On the end of the palletizer's arm, short upright pieces of steel tube protect a light sensor from knocks. Their tops are open and collect plastic dust. We need a lid for them.

The tube is 80 x 75 mm outside, with a 2 mm wall and 4 mm outer corners, and is cut square. A rail sits against its outside right up to the top, and on one of the two an end plate does so too and stands 7 mm above the top, so nothing may hang over the edge. Hands rest here while the machine is set: reckon on 300 N, spread over the lid. It never has to come off. The assembly is painted as one. Two per machine make 40 a year.

Since the lid never comes off and nothing may hang over, it can be a flat plate welded on, with the tube's own outline: 80 x 75 mm with 4 mm corners. A folded lid would need room outside the tube, which the rail and plate take up.

I make it of 2 mm S235, like the wall that it joins, so both edges melt evenly in the weld. The span inside the tube is 76 x 71 mm. Taking 300 N as even pressure on a plate held all round, the stress is about 0.34 x 0.056 x 71² / 2² = 24 MPa, so a hand does not dent it.

Laser cutting gives the outline directly. There are no holes to let dust in.

The model, in FreeCAD:

```python
"""Sensor guard lid."""

import FreeCAD as App
import Part
from FreeCAD import Vector

UP = Vector(0, 0, 1)
POD = (80, 75, 100)
POD_WALL = 2
POD_LID = 2


def plate(size, corner):
    length, width, height = size
    box = Part.makeBox(length, width, height, Vector(-length / 2, -width / 2, 0))
    uprights = [e for e in box.Edges if abs(e.tangentAt(e.FirstParameter).dot(UP)) > 0.99]
    return box.makeFillet(corner, uprights)


def make_sensor_guard_lid():
    return plate((*POD[:2], POD_LID), 2 * POD_WALL)


result = make_sensor_guard_lid()
Part.show(result)
```
